This part holds a centrifuge's cold chamber above its motor. Datum: chassis floor (z 0); x right, y back from the rotor axis; mm.
- Chassis: M4 screws from above at (±131.5,−40/80).
- Chamber foam and a steel guard ring, 228 outside and 3 thick, stand on it at z 94; the ring stays for good.
- Top frame: its legs' inner faces at x ±122, M4 from outside at y −25/65, z 76. It can pull up 240 N a side.
- The motor, 76 across, stands in the middle; stop its swing at 2.5.
- Passages of 12: (24,96.8), (−36,96.8), (−62,35), (62,0).
- Circuit board 144 x 68, upright, facing forward: centre x 30, z 124, back face y −127. M3 screws at −66/8/66 across, 28/−17 up from its centre.
- M4 cable clips: facing left at x −122 (y 60/−20, z 40), under the top (85,88).
- 3,000 a year.

One sheet can give the shelf, both legs, the feet and a wall for the board. I take 2 mm DC01, cut by laser and bent. The guard ring is welded on before zinc plating, so the weld is protected too.

The legs' outer faces lie at x ±122, where the top frame's legs meet them. The feet turn outward, within reach of a screwdriver. A pull of 240 N acts 10.5 mm from the foot screws; across the leg's 160 mm width that bends the sheet to about 24 MPa, which is little for this steel.

A central hole of 81 mm leaves 2.5 mm round the motor and is itself the stop.

At the front the shelf turns up into a wall as wide as the board, with six holes for pressed-in standoffs. The foot holes are 5.5 mm for M4 screws, because their position adds up the scatter of several bends. Leg and clip screws go into pressed-in nuts.

The part in build123d (millimetres):

```python
"""Carrier. The chassis floor, the brief's z 0, lies at z = 40 here."""

from build123d import *

CUT = Mode.SUBTRACT
SIDES = (1, -1)
SEAM = 40
SHEET = 2
FRAME_T = 2.5
CLINCH = 5.4
LOOSE = 5.5
FLOOR = SEAM
SHELF = 134
LEG_X = 122
CARRIER_FEET = [(s * 131.5, y) for s in SIDES for y in (-40, 80)]
LEG_SCREWS = [Pos(s * (LEG_X + FRAME_T), y, 116) * Rot(0, s * 90, 0) for s in SIDES for y in (-25, 65)]
BOWL_R = 93
BOWL_T = 0.8
DRAIN_AT = (-62, 35)
PROBE_AT = (62, 0)
MOTOR_D = 76
CHEEK_X = 111
STAY_Y = -126
STAY_CLIP = 98
LINE_D = 6
COIL_R = BOWL_R + BOWL_T + LINE_D / 2 + 0.03
COIL_IN = (24, COIL_R)
COIL_OUT = (-36, COIL_R)
CLIPS = [*[Plane((-LEG_X, y, 80), (0, 0, -1), (-1, 0, 0)).location for y in (60, -20)], Plane((85, 88, SHELF - SHEET), (-1, 0, 0), (0, 0, -1)).location,
         *[Plane((s * (CHEEK_X + FRAME_T), STAY_Y, FLOOR + STAY_CLIP), (0, -1, 0), (s, 0, 0)).location for s in SIDES]]  # only the first three are on this part
GROMMET_D = 12
STANDOFF = 8
CONTROL_X, CONTROL_Z, CONTROL_SIZE, UPSTAND = 30, 164, (144, 68), -119  # the board faces the front, on an upstand of the carrier
CONTROL = Plane((CONTROL_X, UPSTAND - STANDOFF, CONTROL_Z), (1, 0, 0), (0, -1, 0)).location
CONTROL_HOLES = [(x, y) for x in (-66, 8, 66) for y in (28, -17)]


def outline(*corners):
    """A face through corners (x, y) or (x, y, radius)."""
    area = sum(a[0] * b[1] - a[1] * b[0] for a, b in zip(corners, corners[1:] + corners[:1]))
    with BuildSketch() as face:
        Polygon(*[c[:2] for c in corners[::1 if area > 0 else -1]], align=None)
        for corner in corners:
            if len(corner) == 3:
                fillet(face.vertices().sort_by_distance(corner[:2])[0], corner[2])
    return face.sketch


def bent(line, t, radius=None, side=1):
    """The section of a bent sheet, which lies to the left of the line; the inside radius is t unless given."""
    points, inner = [Vector(p) for p in line], radius or t
    normals = [(b - a).normalized().rotate(Axis.Z, 90) for a, b in zip(points, points[1:])]
    near, far = [], []
    for p, n, m in zip(points, [normals[0], *normals], [*normals, normals[-1]]):
        q, turn = p + (n + m) * (t / (1 + n.dot(m))), n.cross(m).Z
        radii = [(), ()] if abs(turn) < 1e-6 else [(inner + t,), (inner,)][::1 if turn > 0 else -1]
        near.append((p.X, p.Y, *radii[0]))
        far.append((q.X, q.Y, *radii[1]))
    return outline(*[(side * c[0], *c[1:]) for c in near + far[::-1]])


def drill(places, d, depth=6):
    """Holes through the sheet at these places of the piece that is being built."""
    with Locations(*places):
        Cylinder(d / 2, 2 * depth, mode=CUT)


leg, fold, (left, right) = LEG_X - SHEET, UPSTAND + SHEET, (CONTROL_X - s * CONTROL_SIZE[0] / 2 for s in SIDES)
with BuildPart() as carrier:
    with BuildSketch(Plane.XZ.offset(60)):
        add(bent([(-137.5, FLOOR), (-leg, FLOOR), (-leg, SHELF - SHEET), (leg, SHELF - SHEET), (leg, FLOOR), (137.5, FLOOR)], SHEET))
    extrude(amount=-160)
    with BuildSketch(Plane.XY.offset(SHELF - SHEET)):
        add(outline((left, fold), (right, fold), (right, -72), (110, -60), (110, 100), (70, 117, 20), (-70, 117, 20), (-110, 100), (-110, -60), (left, fold + 6)))
    extrude(amount=SHEET)
    with BuildSketch(Plane.YZ.offset(left)):
        add(bent([(UPSTAND - SHEET, CONTROL_Z + CONTROL_SIZE[1] / 2), (UPSTAND - SHEET, SHELF - SHEET), (fold + 5, SHELF - SHEET)], SHEET))
    extrude(amount=right - left)
    drill([(0, 0, SHELF)], MOTOR_D + 5)  # stops the motor's swing before the rotor meets the bowl
    drill([(*p, SHELF) for p in (COIL_IN, COIL_OUT, DRAIN_AT, PROBE_AT)], GROMMET_D)
    drill([(*p, FLOOR) for p in CARRIER_FEET], LOOSE)
    drill(LEG_SCREWS + CLIPS[:3], CLINCH)
    drill([CONTROL * Pos(*p, -STANDOFF) for p in CONTROL_HOLES], 4.2, 3)

result = carrier.part
```
